A hub motor's fixed axle has to be seated on top of a steel swing arm so that it can neither turn nor change direction. Design the seat; a bar above it presses the axle down.

The origin is the arm's top face, directly under the axle. The axle is 15 mm round with two flats 13 mm apart, which lie level; its centre is 14.5 mm up. The arm is 38 mm wide along the axle. It has two 9 mm holes, 16 mm ahead of and behind the axle, and two 4 mm pin holes 20 mm ahead and behind, both 8 mm to the same side. The bar above is 25 × 50 mm, with M8 threads over the 9 mm holes.

The motor twists the axle with up to 13 N m. The tyre, centred 45 mm to the side, can push up with 1,285 N. Indoors; 6,000 a year.

The seat must carry clamping force and fix a direction, so I make it a solid block: 25 × 50 × 20 mm, sawn from 6061-T6 flat bar, with one milled slot.

The slot is 15.2 mm wide, which leaves the axle 0.1 mm on each side. Its floor is 8 mm up, where the lower flat lies. The block ends at 20 mm and the upper flat is at 21 mm. That 1 mm makes the bar press on the axle and never on the block.

Two M8 screws at 7 N m give about 4.4 kN each. On a flat 7.5 mm wide, 8.8 kN resists 8.8 × 3.74 = 33 N m before the axle rocks over its edge, against the motor's 13 N m. The clamping pressure is about 47 MPa. The tyre's full push leaves 8.8 − 1.3 = 7.5 kN on the slot's floor and moves it 1,285 × 45 / 7,515 = 7.7 mm off centre, away from the tyre. The flat then lifts at the tyre's side and bears on only 3 × (12.5 − 7.7) = 14.4 mm of its 25 mm, with up to 140 MPa at the far edge; 6061-T6 stands both.

The 9 mm screw holes are loose and can't set the wheel's direction. Two 4 mm holes for spring pins do that, 40 mm apart, as far as the block's length sensibly allows.

The part in FreeCAD (millimetres):

```python
"""Axle saddle."""

import FreeCAD as App
import Part
from FreeCAD import Vector

WHEEL_D = 165
AXLE_Z = WHEEL_D / 2
AXLE_D = 15
AXLE_FLATS = 13
PIVOT_Z = AXLE_Z - 30  # a low pivot keeps driving and braking from jacking the body
DOWELS = [(-8, -20), (-8, 20)]
DOWEL_D = 4
BAR_W = 25
BAR_H = 20
BAR_L = 50
CLAMP_BOLTS = 16
SADDLE_SLOT = AXLE_D + 0.2
ARM_TOP = 15.5
ARM_Z = PIVOT_Z + ARM_TOP


def centred(w, h, start, end):
    """A box centred on the Z axis, from start to end."""
    return Part.makeBox(w, h, end - start, Vector(-w / 2, -h / 2, start))


def rods(centres, d, start, end):
    """Round holes along Z."""
    return [Part.makeCylinder(d / 2, end - start, Vector(x, y, start)) for x, y in centres]


saddle = centred(BAR_W, BAR_L, 0, BAR_H)
saddle = saddle.cut(centred(BAR_W, SADDLE_SLOT, AXLE_Z - AXLE_FLATS / 2 - ARM_Z, BAR_H))
for hole in rods([(0, -CLAMP_BOLTS), (0, CLAMP_BOLTS)], 9, 0, BAR_H) + rods(DOWELS, DOWEL_D, 0, BAR_H):
    saddle = saddle.cut(hole)

result = saddle.removeSplitter()
Part.show(result)
```
